A dial with a cam groove in its back shifts a thin steel strip up and down. This pin, fixed in the strip, follows the groove. Distances in mm from the strip's front face.
- Strip: 0.3 thick, with a 2.1 hole.
- Groove: 2.2 wide and 1.7 deep. Its mouth, the dial's back, lies 1.0 in front.
- Another part passes 0.7 behind the strip's rear face. Nothing may touch it.
- The pin must stay square to the strip and never loosen.
- Load: the strip's sliding friction, a few newtons sideways.
- Dry, 4 to 40 °C; 20,000 a year.

A 0.3 mm strip gives a pin almost no length to stand in, so the pin needs a shoulder on each side. I cold head it in soft 304 stainless, which leaves a tail that can be riveted over.

The body is 2.0 mm across, with 0.1 mm to each wall of the groove. It stands 2.4 mm high. So it reaches 1.4 mm into the groove and stays 0.3 mm off its floor.

A collar of 3.5 mm, 0.8 mm high, seats on the strip's front and keeps the pin square. It ends 0.2 mm short of the dial's back. Behind the strip the tail is spread to a 3 mm head, only 0.45 mm high, which leaves 0.25 mm to the passing part. The shape has no undercut before riveting.

CAD program (FreeCAD, mm):

```python
"""Follower pin."""

import FreeCAD as App
import Part
from FreeCAD import Vector

FOLLOWER_D = 2
FOLLOWER_HEAD = [(0, 2.4), (0.8, 2.4), (FOLLOWER_D / 2, 2.2), (FOLLOWER_D / 2, 0.8), (1.75, 0.8), (1.75, 0), (FOLLOWER_D / 2, 0)]
LEAF_T = 0.3
tail = ((1.5, -LEAF_T), (1.5, -0.55), (1.3, -0.75), (0, -0.75))

profile = [*FOLLOWER_HEAD, (FOLLOWER_D / 2, -LEAF_T), *tail]
points = [Vector(x, 0, z) for x, z in profile]
face = Part.Face(Part.makePolygon(points + [points[0]]))
pin = face.revolve(Vector(0, 0, 0), Vector(0, 0, 1), 360)

result = pin
Part.show(result)
```
